This part carries a collet and its nut in a BT40 spindle; 3,000 are needed a year. Measured forward from the gauge line, it meets a 7:24 spindle taper (44.45 mm at zero, 65.4 mm long rearward), a changer gripping a 63 mm flange from 2 to 27 mm by a 60 degree groove 10 mm wide at 16.6, two keys needing 16.1 mm slots with floors 22.6 mm off axis, an M16 pull stud with a 17 mm pilot, an ER25 collet (8 degrees a side, 25 mm at 88.3), a 42 mm nut threaded M32 x 1.5 whose rear edge advances to 75.6, and an M16 x 2 stop screw, entered from the front, whose thread works between 61 and 11. It sees 12 kN of drawbar pull, 2 kN sideways at 100 mm, 23 kN of nut thrust with 87 kN of radial squeeze in the seat, and coolant through its centre; the seat may run out 0.005 mm from the taper.

Run-out decides the layout: taper and seat belong to one piece, so the seat can be ground while the body sits on its taper. It is turned from 20MnCr5 bar at both ends, milled for the key slots, case-hardened and ground. The threads are stopped off, because a case would make the fine nose teeth brittle.

The barrel is 42 mm, level with the nut. At 32 mm it would bend about three times as far under the side force and reach no deeper into a bore. A 3 mm fillet meets the flange, and a 43.4 mm neck lets the wheel run off the taper.

The nose ends in a shoulder at 73 mm, 2.6 mm beyond the nut's last position. Just behind the seat's lead-in, the wall is about 2.7 mm under the thread root and sees roughly 280 MPa of hoop stress. Behind the seat, an 18 mm bore lets the stop screw through to its thread, and a 14 mm passage carries coolant on from the stud.

CAD program (build123d, mm):

```python
"""Body. The origin is on the gauge line and Z runs rearward, so the brief's forward distances are negative here."""

from math import radians, tan
from build123d import *

GAUGE_D, TAPER_L, TAPER = 44.45, 65.4, 7 / 24
FLANGE_D, FLANGE_BACK, FLANGE_FRONT = 63, -2, -27
VEE_Z, VEE_W, VEE_ROOT_D, VEE_ANGLE = -16.6, 10, 53, 30
KEY_W, KEY_FLOOR, KEY_L, KEY_ROOT_R = 16.1, 22.6, 21, 0.5
NECK_D, NECK_R = 43.4, 0.5  # grinding relief under the taper
TIP_BREAK, BREAK = 0.8, 0.5
PILOT_D, PILOT_L = 17, 7
PILOT_RELIEF_D, PILOT_RELIEF_W = 17.6, 2
STUD_D, STUD_PITCH, STUD_DEPTH = 16, 2, 35
PASSAGE_D = STUD_D - STUD_PITCH
GAUGE_L = 100
BARREL_D, BARREL_END, BARREL_FILLET = 42, -73, 3
THREAD_D = 32
THREAD_LEAD_IN = 1
SEAT_D, SEAT_ANGLE = 25, 8
LEAD_IN_L, LEAD_IN_ANGLE = 0.6, 30  # at the seat's mouth
BORE_D, BORE_DEPTH = 18, 37
ROOT_R = 0.4  # at the nose's shoulder
HEAD_L = 5
MOUTH_BEHIND_HEAD = 6.7
SCREW_D, SCREW_PITCH, SCREW_L, SCREW_CHAMFER = 16, 2, 35, 1.5
TOOL_DEPTH_MAX = 54
SEAT_SLOPE = tan(radians(SEAT_ANGLE))
LEAD_IN_W = LEAD_IN_L * tan(radians(LEAD_IN_ANGLE))
MOUTH_Z = HEAD_L + MOUTH_BEHIND_HEAD
NOSE_Z = MOUTH_Z - GAUGE_L
SEAT_END = NOSE_Z + (SEAT_D - BORE_D) / 2 / SEAT_SLOPE
BORE_END = NOSE_Z + BORE_DEPTH
SCREW_THREAD_START = BORE_END + (BORE_D - SCREW_D) / 2
TAP_LEAD = 1.5 * SCREW_PITCH
SCREW_THREAD_END = TOOL_DEPTH_MAX + SCREW_L - SCREW_CHAMFER + TAP_LEAD - GAUGE_L
VEE_ROOT_W = VEE_W - (FLANGE_D - VEE_ROOT_D) * tan(radians(VEE_ANGLE))


def taper_r(z):
    return (GAUGE_D - TAPER * z) / 2


def seat_r(depth):
    """Radius of the 8 degree cone at a depth behind the chuck's mouth."""
    return SEAT_D / 2 - depth * SEAT_SLOPE


def corner(sketch, r, z):
    return sketch.vertices().sort_by_distance((r, z, 0))[0]


flange, barrel, nose = FLANGE_D / 2, BARREL_D / 2, THREAD_D / 2
with BuildPart() as body:
    with BuildSketch(Plane.XZ) as outline:
        Polygon((0, NOSE_Z), (nose, NOSE_Z), (nose, BARREL_END), (barrel, BARREL_END),
                (barrel, FLANGE_FRONT), (flange, FLANGE_FRONT), (flange, FLANGE_BACK),
                (NECK_D / 2, FLANGE_BACK), (NECK_D / 2, 0), (taper_r(0), 0),
                (taper_r(TAPER_L), TAPER_L), (0, TAPER_L), align=None)
        chamfer(corner(outline, nose, NOSE_Z), THREAD_LEAD_IN)
        for r, z in (barrel, BARREL_END), (flange, FLANGE_FRONT), (flange, FLANGE_BACK):
            chamfer(corner(outline, r, z), BREAK)
        for z in 0, FLANGE_BACK:
            fillet(corner(outline, NECK_D / 2, z), NECK_R)
        fillet(corner(outline, nose, BARREL_END), ROOT_R)
        fillet(corner(outline, barrel, FLANGE_FRONT), BARREL_FILLET)
        fillet(corner(outline, taper_r(TAPER_L), TAPER_L), TIP_BREAK)
        # Tool changer's V-groove
        Polygon((VEE_ROOT_D / 2, VEE_Z - VEE_ROOT_W / 2), (flange, VEE_Z - VEE_W / 2),
                (flange, VEE_Z + VEE_W / 2), (VEE_ROOT_D / 2, VEE_Z + VEE_ROOT_W / 2),
                align=None, mode=Mode.SUBTRACT)
    revolve(axis=Axis.Z)
    # Collet seat, backup screw thread and coolant passage
    with BuildSketch(Plane.XZ):
        Polygon((0, NOSE_Z), (seat_r(LEAD_IN_L) + LEAD_IN_W, NOSE_Z),
                (seat_r(LEAD_IN_L), NOSE_Z + LEAD_IN_L), (BORE_D / 2, SEAT_END),
                (BORE_D / 2, BORE_END), (SCREW_D / 2, SCREW_THREAD_START),
                (SCREW_D / 2, SCREW_THREAD_END), (PASSAGE_D / 2, SCREW_THREAD_END),
                (PASSAGE_D / 2, TAPER_L), (0, TAPER_L), align=None)
    revolve(axis=Axis.Z, mode=Mode.SUBTRACT)
    # Pull stud's thread, pilot and relief
    with Locations((0, 0, TAPER_L)):
        Hole(STUD_D / 2, STUD_DEPTH)
        CounterSinkHole(PILOT_D / 2, PILOT_D / 2 + BREAK, PILOT_L, counter_sink_angle=90)
    with BuildSketch(Plane.XY.offset(TAPER_L - PILOT_L)):
        Circle(PILOT_RELIEF_D / 2)
    extrude(amount=-PILOT_RELIEF_W, mode=Mode.SUBTRACT)
    # Drive slots, open toward the taper
    with BuildSketch(Plane.YZ.offset(KEY_FLOOR)):
        with Locations((0, FLANGE_BACK)):
            SlotOverall(2 * KEY_L, KEY_W, rotation=90)
    slot = extrude(amount=flange - KEY_FLOOR, mode=Mode.PRIVATE)
    slot = slot.fillet(KEY_ROOT_R, slot.edges().group_by(Axis.X)[0])
    with PolarLocations(0, 2):
        add(slot, mode=Mode.SUBTRACT)

result = body.part
```
